Each rear wheel of a robotic mower is driven by a gearmotor that passes through the side of a sealed tub. This part holds the gearmotor to the tub and keeps water out round the shaft.

Datum: the wheel axis at the tub's pad face; z outward, x fore and aft, y up; mm.

- Gearmotor: front face at z = 0, spigot 25 × 2, shaft 12, four M4 threads on a 35 circle at 45 degrees.
- Tub pad: bore 43.4, and four 3.1 pilots at x = ±28, y = ±18. An O-ring round the gearbox lies in a gland that opens to 47.4 at the pad face and needs a flat cover.
- The wheel's hub turns at z = 28.5; the wheel is open inside to 180 diameter.
- Loads: 7 N m about the axis; 115 N upward on the tyre, 41 out from the pad.
- Shaft speed 33 rpm; mud and splashes.
- 60,000 a year.

One plate can do three jobs here: carry the gearmotor, close the O-ring's gland and hold a shaft seal. I mould it in glass-filled PA6, which is stiff and stands grease and water.

The plate is 72 × 54 × 3.5 mm, flat on the tub side so that it covers the gland. A 25.2 mm recess centres the gearmotor's spigot. Four M4 screws hold the gearmotor, and four thread-forming screws hold the plate to the tub. The 7 N m puts 100 N on each M4 screw and 53 N on each outer one. The wheel load, 4.7 N m over the 36 mm between the rows, adds about 65 N of pull to each of two outer screws.

A 3 mm high rim and two cross ribs stiffen the plate. In the middle stands a tube 27 mm across for a bought 12 × 22 × 7 mm lip seal. It cannot grow: the M4 heads pass it by 0.2 mm. The tube ends at z = 12.3, well short of the hub.

The O-ring seals the gearbox's side to the tub, but not its front face to the plate. With these two faces dry, water that creeps under the plate or the M4 heads could reach the shaft behind the lip seal. So before the gearmotor is screwed on, its face gets an unbroken 1 mm bead of silicone sealant round the spigot, which the screws spread over the 2.6 mm wide land inside the M4 holes. I choose a neutral-curing silicone, because the acid kind rusts steel. The screws are tightened while it is wet, and a gearmotor that is changed needs a new bead on clean faces.

The part in build123d (millimetres):

```python
"""Motor mount."""

import math
from build123d import *

DRAFT = 1
CORE_DRAFT = 0.6
M4_CLEAR_D = 4.5
SHAFT_D = 12
MOUNT_SIZE = (72, 54, 3.5)
MOUNT_SCREWS = (56, 36)
GEARMOTOR_PCD = 35
GEARMOTOR_SPIGOT = (25, 2)  # a bead of silicone goes round it, inside the M4 holes
SHAFT_SEAL = (22, 7)


def lean(height, draft=DRAFT):
    return abs(height) * math.tan(math.radians(draft))


def oblong(w, l, r, x=0, y=0):
    return [(x + w / 2, y - l / 2, r), (x + w / 2, y + l / 2, r), (x - w / 2, y + l / 2, r), (x - w / 2, y - l / 2, r)]


def outline(corners, grow=0.0):
    """The wire round a plan whose corners run anticlockwise, offset outward by grow."""
    points, arcs = [Vector(c[0], c[1]) for c in corners], []
    for k, (p, corner) in enumerate(zip(points, corners)):
        a, b = (p - points[k - 1]).normalized(), (points[(k + 1) % len(points)] - p).normalized()
        turn = math.atan2(a.cross(b).Z, a.dot(b))
        out = (a + b).cross(Vector(0, 0, 1)).normalized()
        p += out * (grow / math.cos(turn / 2))
        r = max(corner[2] + math.copysign(1, turn) * grow, 0.4) if corner[2:] and corner[2] else 0
        back, bulge = r * math.tan(abs(turn) / 2), math.copysign(r / math.cos(turn / 2) - r, turn)
        arcs.append((p - a * back, p - out * bulge, p + b * back) if r else (p,))
    edges = []
    for arc, following in zip(arcs, arcs[1:] + arcs[:1]):
        edges += [Edge.make_three_point_arc(*arc)] if arc[1:] else []
        edges.append(Edge.make_line(arc[-1], following[0]))
    return Wire(edges)


def slab(corners, z0, z1, grow=0.0, draft=DRAFT, on=Plane.XY):
    """A plan drawn at z0 that narrows by its draft toward z1."""
    return Solid.make_loft([on.offset(z) * outline(corners, g) for z, g in ((z0, grow), (z1, grow - math.copysign(lean(z1 - z0, draft), draft)))], ruled=True)


def pin(d, z0, z1, draft=CORE_DRAFT, at=(0, 0)):
    """A boss or core pin of diameter d at z0 that narrows by its draft toward z1."""
    base = Plane((*at[:2], z0), x_dir=(1, 0, 0), z_dir=(0, 0, z1 - z0))
    return Solid.make_cone(d / 2, d / 2 - math.copysign(lean(z1 - z0, draft), draft), abs(z1 - z0), base) if draft else Solid.make_cylinder(d / 2, abs(z1 - z0), base)


def section(points):
    """A face in the XZ plane through points (r, z), to revolve or extrude."""
    return Face(Wire.make_polygon([(r, 0, z) for r, z in points]))


def polar(r, angle):
    return r * math.cos(math.radians(angle)), r * math.sin(math.radians(angle))


def ring_of(r, count, start=0):
    return [polar(r, start + 360 * k / count) for k in range(count)]


def mount_screws():
    return [(i * MOUNT_SCREWS[0] / 2, j * MOUNT_SCREWS[1] / 2) for i in (-1, 1) for j in (-1, 1)]


SEAL_SEAT_Z = MOUNT_SIZE[2] + 1.5

(w, l, t), (seal_d, seal_w) = MOUNT_SIZE, SHAFT_SEAL
with BuildPart() as mount:
    add(slab(oblong(w, l, 8), 0, t + 3))
    add(slab(oblong(w, l, 8), t, t + 3, -2.2, -DRAFT), mode=Mode.SUBTRACT)
    add([slab(oblong(w - 3, 2.2, 0), t, t + 2.8), slab(oblong(2.2, l - 3, 0), t, t + 2.8), pin(seal_d + 5, t, SEAL_SEAT_Z + seal_w + 0.3)])
    revolve(section([(0, 0), (GEARMOTOR_SPIGOT[0] / 2 + 0.1, 0), (GEARMOTOR_SPIGOT[0] / 2 + 0.05, GEARMOTOR_SPIGOT[1] + 0.2), (SHAFT_D / 2 + 1, GEARMOTOR_SPIGOT[1] + 0.2), (SHAFT_D / 2 + 1, SEAL_SEAT_Z), (seal_d / 2, SEAL_SEAT_Z),
                     (seal_d / 2, SEAL_SEAT_Z + seal_w - 0.5), (seal_d / 2 + 0.4, SEAL_SEAT_Z + seal_w + 0.3), (0, SEAL_SEAT_Z + seal_w + 0.3)]), mode=Mode.SUBTRACT)
    with Locations(*ring_of(GEARMOTOR_PCD / 2, 4, 45), *mount_screws()):
        add(pin(M4_CLEAR_D + 0.1, t, 0), mode=Mode.SUBTRACT)

result = mount.part
```
